- Closes the rear of a robot's base and carries its two cable connectors. 400 a year.
- Datum: centre of the base's opening, x across, y up, in mm.
- The opening is 168 × 126. Round it are M5 threads at (±95, ±73) and (21, ±73), under a foam gasket.
- Power connector: centre (-8, 0), body opening 35 × 109, M4 screws at x ±16, y ±65 from its centre.
- Signal connector: centre (50, 0), body opening 35 × 82, M4 screws at ±16, ±51.5.
- Two M5 spacers behind, at (21, ±51), hold the harness's strain relief.
- A battery board stands behind on four press-in standoffs of 4.2 diameter, centred on (-57, 18), 35 × 55 apart.
- An M6 earth screw at (-50, -54).
- Grinding dust and splashes, IP54. Heavy cables are plugged and pulled by hand.

The panel is mostly a pattern of holes, so a laser-cut plate suits it: 214 × 168 mm in S235, painted with the fits and the face under the earth lug masked.

Thickness comes from the threads. At 4 mm, an M4 thread has more than five turns, so the connectors screw straight into the plate and need no nuts inside the box. The power connector's screws lie over the base's rim, 2 mm outside the opening, so they must end flush with the plate's back: M4 × 8, through a flange of 4 mm. The same 4 mm gives the standoffs a reamed hole to press into.

The two connector openings leave a web 23 mm wide between them. The spacers for the strain relief sit just past the ends of that web, in line with the middle pair of panel screws, so harness pull goes to the base by a short path. Those middle screws also cut the longest gap between screws along the top and bottom from 190 to 116 mm, which keeps the gasket pressed.

Corners are rounded to 6 mm. The M6 hole is plain, because a nut clamps the earth lug behind.

The part in OpenSCAD (millimetres):

```openscad
// Connector panel.

$fn = 96;

CLEARANCE = [[3, 3.4], [4, 4.5], [5, 5.5], [6, 6.6], [8, 9], [10, 11], [12, 13.5], [16, 18]];

PANEL_WIDE = 214;
PANEL_HIGH = 168;
PANEL_THICK = 4;

function corners(wide, high, centre = [0, 0]) =
    [for (s = [[1, 1], [-1, 1], [-1, -1], [1, -1]]) centre + [s[0] * wide / 2, s[1] * high / 2]];

PANEL_SPOTS = concat(corners(190, 146), [[21, 73], [21, -73]]);

// A heavy-duty bulkhead housing: [at, screws]
POWER_SOCKET = [-8, 130];  // size 24B, six slots
SIGNAL_SOCKET = [50, 103];  // size 16B, four slots
SOCKETS = [POWER_SOCKET, SIGNAL_SOCKET];
SOCKET_SCREW = 4;

function cut(socket) = [35, socket[1] - 21];
function spots(socket) = corners(32, socket[1], [socket[0], 0]);

EARTH_AT = [-50, -54];
RELIEF_AT = 21;
RELIEF_SPOTS = [[0, 51], [0, -51]];
BOARD_AT = [-57, 18];

STANDOFF_HOLE = 4.2;
STANDOFF_SPOTS = corners(35, 55, BOARD_AT);
SOCKET_SCREW_SPOTS = [for (socket = SOCKETS) each spots(socket)];
SPACER_SPOTS = [for (spot = RELIEF_SPOTS) [RELIEF_AT, 0] + spot];

module oblong(size, radius) {
    offset(r = radius)
        square([size[0] - 2 * radius, size[1] - 2 * radius], center = true);
}

module holes(spots, across) {
    for (spot = spots)
        translate(spot)
            circle(d = across);
}

module panel_face() {
    difference() {
        oblong([PANEL_WIDE, PANEL_HIGH], 6);

        holes(concat(PANEL_SPOTS, SPACER_SPOTS), lookup(5, CLEARANCE));
        for (socket = SOCKETS)
            translate([socket[0], 0])
                oblong(cut(socket), 2);

        holes(SOCKET_SCREW_SPOTS, SOCKET_SCREW);
        holes([EARTH_AT], lookup(6, CLEARANCE));
        holes(STANDOFF_SPOTS, STANDOFF_HOLE);
    }
}

linear_extrude(height = PANEL_THICK)
    panel_face();
```
